A gearbox is shifted by a lever outside, whose shaft passes through the wall. Inside, an arm on that shaft has to push the shift fork. Angles count from the arm's middle position.

1. The shaft is 16 mm across and is joined to the arm for good.
2. The fork moves 28 mm either way from neutral. It's driven by a 12 mm pin, 56 mm from the shaft's axis, that slides in a slot in its nose.
3. Two fixed 8 mm pins, 56 mm from the axis at 46.6 degrees either side, end the swing at 30 degrees by meeting the arm's flanks.
4. Between the fork's nose and the wall there are 14 mm.
5. A hard pull on the lever puts 39 N m into the arm, also against the stops.
6. It works in oil mist and is shifted a few times a day; 40 a year.

The stops settle the width. When the arm stands at 30 degrees, a stop's centre lies 16 mm from the arm's centre line. Less the pin's 4 mm radius, that makes a flank 12 mm out, so the arm is 24 mm wide. The same width leaves 6 mm of steel round the 12 mm pin.

In the 14 mm between fork and wall I make the arm 10 mm thick, which leaves 4 mm for running gaps. In bending, 39 N m on a 10 x 24 mm section gives about 41 MPa, so plain S235 is enough, and it welds well to the shaft. Round the shaft the arm swells to 30 mm, which leaves 7 mm of wall beside the hole.

The outline is laser-cut from plate. Both holes are reamed afterwards, because their distance sets the fork's travel and the pin is a light press fit. Oil protects the surface, so it stays bare.

CAD program (CadQuery, mm):

```python
"""Shift crank."""

import cadquery as cq

CRANK_R = 56
CRANK_W = 24
CRANK_T = 10
CRANK_PIN_D = 12
SHIFT_SHAFT_D = 16

result = (
    cq.Workplane("XY")
    .center(0, CRANK_R / 2)
    .slot2D(CRANK_R + CRANK_W, CRANK_W, 90)
    .extrude(CRANK_T)
    .union(cq.Workplane("XY").circle(15).extrude(CRANK_T))
    .cut(cq.Workplane("XY").circle(SHIFT_SHAFT_D / 2).extrude(CRANK_T))
    .cut(cq.Workplane("XY").center(0, CRANK_R).circle(CRANK_PIN_D / 2).extrude(CRANK_T))
)
```
